Anglers want a plain blade for rope and bait that cuts flat on a board and does not stab easily. Edge at least 60 mm, opened by the thumb alone.

The blade folds into a trough on the rear face of a handle, on a 4.97 mm pivot. From that pivot, blade shut, x along the handle and y toward the trough bottom: the bottom lies at y = 7.5, falling to 7.0; a screw head limits the length at x = 86.6; wall and cover are 3.0 mm apart, less a 0.3 mm shim and 0.35 mm of lift as the blade is slid in. A sprung leaf in the wall carries a dimple at (6.7, -4.7), usable as a catch. With the blade shut it stands 0.65 mm out from the wall, 0.35 mm past the shim; it is 1.6 mm across its top and, with 45° flanks, 2.3 mm at the blade's face.

After half a turn the blade must land on a fixed edge at x = -3.4, y = 7.5 to 8.4. The leaf's end, at x = 4.91 and y = -3.0 to -6.2, then moves out behind it, against 50 N on the back of the tip. Salt water is normal. 30,000 a year.

A straight edge with the spine curving down to meet it gives a flat cut and a tip of about 52° instead of a slim point. The edge runs from x = 11.7 to 81, 69 mm long, and ends short of the screw head.

Material is 420 stainless, 2.28 mm thick, which fits the 2.35 mm left in the trough. It takes an edge at 55 HRC, and salt water rules out plain carbon steel. The outline is blanked. Both flats are ground at 4° a side, then the edge at 18° a side.

The tang does the rest. A shoulder lands on the fixed edge, and the heel has an 8° ramp for the leaf to wedge on. A 2.5 mm blind hole in the face toward the wall lets the dimple draw the blade shut. A kick touches the trough bottom first, so the edge stays at least 1.6 mm clear of it. The thumb gets a long slot near the pivot.

The model, in CadQuery:

```python
"""Sheepsfoot knife."""

from math import radians, sin, tan
import cadquery as cq

CHEEK_T = 0.91
BLADE_T = 2.28
RUN_OUT = 0.5  # a bevel runs on so far past the ends of its edge
BORE = 5
BACK_Y, BACK_TILT = 8.4, -0.3  # the outer face of the trough bottoms


def back(x, inset=CHEEK_T):
    return x, BACK_Y + x * tan(radians(BACK_TILT)) - inset


STOP_X = 3.4
HEEL, PLUNGE, RAMP = -5.1, 10.2, 8
HEEL_EDGE = [(HEEL, 5.5), (HEEL, 3.2)]  # ground to a self-locking ramp, up which the leaf wedges
LOWER_RAMP = (HEEL_EDGE, 0, 90 - RAMP)
LONG_TANG = [(*back(9.2), 0.5), back(7), (-1.5, 7, 9), (HEEL, 5.1, 0.3), (HEEL, 2.7, 0.3), (-6.35, 2.5, 0.3), (-6.35, -6.35, 6.3), (STOP_X, -6.1, 0.6), (STOP_X, -9, 0.4)]
CATCH_AT, CATCH_D, CATCH_DEPTH = (6.64, -4.78), 2.5, 0.2  # a blind hole in the inner face; the dimple bears on its rim and draws the blade shut
CHOIL = [(11.4, 5, 0.6), (9.8, 5, 0.6)]
THUMB_SLOT = [(10.8, -5, 1), (10.8, -6.4, 0.8), (24.5, -6.6, 5), (34, -4.7, 0.6), (29, -3.2, 2), (14.8, -2.8, 3)]
SPINE = [(27, -9.6, 40), (52, -6.9, 100)]
KNIFE_EDGE = [(82, 1.7), (12, 6), (PLUNGE, 6)]
KNIFE_FLATS = [(KNIFE_EDGE, BLADE_T / 2 + side * 0.08, side * 4) for side in (1, -1)]
SHEEPSFOOT = [*LONG_TANG, *SPINE, (75, -5.3, 10), (81, 1.5), (11.7, 5.8), *CHOIL]
SHEEPSFOOT_BEVELS = [*KNIFE_FLATS, *[([(81, 1.5), (11.7, 5.8)], BLADE_T / 2 + side * 0.01, side * 18) for side in (1, -1)]]


def outline(corners):
    """A closed polyline; a corner's third number is its fillet radius."""
    path = cq.Workplane("XY")
    points = [cq.Vector(*c[:2]) for c in corners]
    for i, (corner, p) in enumerate(zip(corners, points)):
        r = corner[2] if len(corner) > 2 else 0
        a = (points[i - 1] - p).normalized()
        b = (points[(i + 1) % len(points)] - p).normalized()
        half = a.getAngle(b) / 2
        start = p + a * (r / tan(half))
        path = path.lineTo(start.x, start.y) if i else path.moveTo(start.x, start.y)
        if r:
            middle = p + (a + b).normalized() * (r / sin(half) - r)
            end = p + b * (r / tan(half))
            path = path.threePointArc((middle.x, middle.y), (end.x, end.y))
    return path.close()


def bevel(edge, z, angle):
    """What the wheel takes off: the metal lies left of the edge and rises from z."""
    points, slope = [cq.Vector(*p, z) for p in edge], tan(radians(angle))
    ways = [(b - a).normalized() for a, b in zip(points, points[1:])]
    points[0], points[-1] = points[0] - ways[0] * RUN_OUT, points[-1] + ways[-1] * RUN_OUT
    reach, sections = BLADE_T / abs(slope), []
    for p, a, b in zip(points, [ways[0], *ways], [*ways, ways[-1]]):
        inward = cq.Vector(0, 0, 1).cross(a + b) * (1 / (1 + a.dot(b)))
        triangle = [p + inward * n + cq.Vector(0, 0, h * slope) for n, h in ((-0.3, -0.3), (reach, reach), (-0.3, reach))]
        sections.append(cq.Wire.makePolygon(triangle, close=True))
    return cq.Solid.makeLoft(sections, True)


blade = (
    outline(SHEEPSFOOT)
    .extrude(BLADE_T)
    .cut(cq.Workplane("XY").circle(BORE / 2).extrude(BLADE_T))
    .cut(outline(THUMB_SLOT).extrude(BLADE_T))
)
for b in [LOWER_RAMP, *SHEEPSFOOT_BEVELS]:
    blade = blade.cut(cq.Workplane(obj=bevel(*b)))

r = CATCH_D / 2
catch = (
    cq.Workplane("XZ", origin=(*CATCH_AT, BLADE_T))
    .polyline([(0, 0), (r, 0), (r, -CATCH_DEPTH), (0, -CATCH_DEPTH - r / tan(radians(59)))])
    .close()
    .revolve(360, (0, 0, 0), (0, 1, 0))
)

result = blade.cut(catch)
```
